A lift-up door handle works like a toggle: this piece ties the lever to the fixed base, so that lifting the lever drives a lock rod.
- Two parallel 4 mm steel pins, 34.3 mm apart.
- At the base it runs between lugs 10.4 mm apart, and the floor is 4.5 mm from the pin's axis.
- At the lever it runs between pads about 10.5 mm apart, under a roof 4.9 mm from the pin's axis.
- It swings through about 45 degrees each time the door is opened.
- Worst load: 1,210 N along it, when someone forces the lever shut with the rod frozen.
- It works unlubricated in outdoor damp.
- 8,000 a year.

With 1,210 N through a piece this short, the eyes decide the material. Die-cast zinc carries the load in the room there is and comes out with its holes formed.

The eyes are 8.2 mm across, which leaves 0.4 mm to the base's floor. They are 10 mm wide, nearly filling the gap between the lugs, so the link stays square.

Between them runs a web 3.4 mm thick and 8 mm wide. It is the smallest section: 1,210 N over about 27 mm² is 45 MPa, far below zinc's yield of some 220 MPa.

The die parts in the middle of the width, and each half cores its half of the holes. They are therefore narrowest in the middle, at 4.2 mm, and open to 4.5 mm at the faces. The link is symmetric, so it can't be fitted the wrong way round.

The part in OpenSCAD (millimetres):

```openscad
// Link. Lies flat here.

$fn = 96;

DRAFT = 1;
PIN = 4;
ELBOW_PIN = [42, 16];
BASE_PIN = [9, 6.5];
INNER_WIDTH = 10;
LINK = norm(ELBOW_PIN - BASE_PIN);

half = INNER_WIDTH / 2;
bore = PIN + 0.5;
post_draft = 1.5;
eps = 0.01;

// A block that stands on z = 0 and narrows by the draft.
module prism(length, width, height, draft = DRAFT) {
    inset = 2 * height * tan(draft);
    linear_extrude(height, scale = [1 - inset / length, 1 - inset / width])
        square([length, width], center = true);
}

// A round post that stands on z = 0 and narrows by the draft.
module post(d, height, draft = DRAFT) {
    cylinder(h = height, d1 = d, d2 = d - 2 * height * tan(draft));
}

// A bore of diameter d at z = height that narrows down to z = 0.
module pin_bore(d, height, draft = DRAFT) {
    cylinder(h = height + eps,
             d1 = d - 2 * height * tan(draft),
             d2 = d + 2 * eps * tan(draft));
}

module both_sides() {
    children();
    mirror([0, 0, 1]) children();
}

difference() {
    both_sides() {
        translate([LINK / 2, 0, 0]) prism(LINK, 3.4, half - 1);
        for (x = [0, LINK])
            translate([x, 0, 0]) post(8.2, half, post_draft);
    }
    both_sides()
        for (x = [0, LINK])
            translate([x, 0, 0]) pin_bore(bore, half, post_draft);
}
```
